- Middle gear of a ripcord drive that spins up a toy gyroscope; 50,000 a year.
- Turns loose on an upright plastic pin, 2.6 mm at its foot and tapered by 0.6 degrees a side. Datum: the boss face at that foot. A second boss faces it at 7.9 mm.
- Driven by a 38-tooth wheel: module 0.6, profile shift -0.2, axis 16.85 mm away, from 2.8 to 7.7 mm high.
- Drives a 10-tooth pinion: module 0.5, profile shift +0.3, axis 14.55 mm away, teeth free up to 7.6 mm.
- Both meshes: 20 degrees, 0.05 mm added to the centres.
- Torque in a hard pull: 133 N mm. Speed up to 1,670 rpm.
- Oiled once, when the child builds it.

The centre distances settle the teeth: 18 at module 0.6 toward the driving wheel, 48 at module 0.5 toward the pinion. I make both as one acetal moulding, so no joint carries the torque between them.

The small gear is the one to check. At 5.4 mm pitch radius, 133 N mm is 24.7 N on a tooth, and 4.8 mm of its width meets the driving wheel: 24.7 / (4.8 × 0.6 × 0.31) = 28 MPa, which acetal takes. The large gear sees only 11 N, so 2.4 mm of width is enough, and it slips under the driving wheel with 0.4 mm to spare at rest, and 0.1 mm when the gear floats right up.

The whole gear is 7.6 mm tall, which leaves 0.3 mm of float between the bosses. Its 2.7 mm bore is straight, so it runs on the pin with 0.1 mm of play at the foot and 0.26 mm at the gear's top. A shallow ring, 0.6 mm deep in the underside, sinks the gate's mark below the running face.

CAD program (CadQuery, mm):

```python
"""Step-up gear."""

import math
import cadquery as cq

WALL = 1.5
GAP = 0.1  # between faces that pass each other
LEAD = 0.3  # lead-in chamfer
GATE_ROOM = 0.6  # a gate that another piece passes is sunk so far
PRESSURE_ANGLE, BACKLASH, DEDENDUM, ROOT_ROUND = 20, 0.1, 1.35, 0.3  # the last three in modules
STEP_WHEEL = (0.5, 48, -0.3, 1.15)
STEP_PINION = (0.6, 18, 0.2, 1)


def pitch_r(gear):
    return gear[0] * gear[1] / 2


def polar(r, angle):
    return r * math.cos(math.radians(angle)), r * math.sin(math.radians(angle))


STEP_PIN, STEP_Z, STEP_W, STEP_TOP = 2.6, 15.7, 2.4, 23.3


def turned(*points):
    """Revolves an outline of (radius, z) about Z."""
    return cq.Workplane("XZ").polyline(points).close().revolve(360, (0, 0, 0), (0, 1, 0))


def tip_r(gear):
    return pitch_r(gear) + gear[0] * (gear[3] + gear[2])


def root_r(gear):
    return pitch_r(gear) - gear[0] * (DEDENDUM - gear[2])


def teeth(gear, z=0):
    """The outline of an involute gear with rounded roots at height z, with a tooth on +X."""
    module, count, shift, _ = gear
    angle = math.radians(PRESSURE_ANGLE)
    base, tip, root = pitch_r(gear) * math.cos(angle), tip_r(gear), root_r(gear)
    foot = root + ROOT_ROUND * module

    def half(r):
        roll = math.acos(min(base / r, 1))
        return math.degrees((math.pi / 2 + 2 * shift * math.tan(angle) - BACKLASH) / count + math.tan(angle) - angle - math.tan(roll) + roll)

    def flank(r, side, k):
        return polar(r, k * 360 / count + side * half(r))

    straight = foot < base - 0.1
    start = base if straight else foot
    middle = 0.6 * start + 0.4 * tip

    profile = cq.Workplane("XY", origin=(0, 0, z)).moveTo(*flank(foot, -1, 0))
    for k in range(count):
        if straight:
            profile = profile.lineTo(*flank(start, -1, k))
        profile = (
            profile.threePointArc(flank(middle, -1, k), flank(tip, -1, k))
            .lineTo(*flank(tip, 1, k))
            .threePointArc(flank(middle, 1, k), flank(start, 1, k))
        )
        if straight:
            profile = profile.lineTo(*flank(foot, 1, k))
        profile = profile.threePointArc(polar(root, (k + 0.5) * 360 / count), flank(foot, -1, k + 1))
    return profile.close()


height = STEP_TOP - STEP_Z
bore_r = (STEP_PIN + GAP) / 2
hub_r, rim_r = STEP_PIN / 2 + WALL, root_r(STEP_WHEEL) - WALL

gear = (
    teeth(STEP_WHEEL)
    .extrude(STEP_W)
    .union(teeth(STEP_PINION, STEP_W).extrude(height - STEP_W))
    .cut(turned((0, height), (bore_r + LEAD, height), (bore_r, height - LEAD), (bore_r, 0), (0, 0)))
    .cut(turned((hub_r, 0), (rim_r, 0), (rim_r - LEAD, GATE_ROOM), (hub_r + LEAD, GATE_ROOM)))
)

result = gear
```
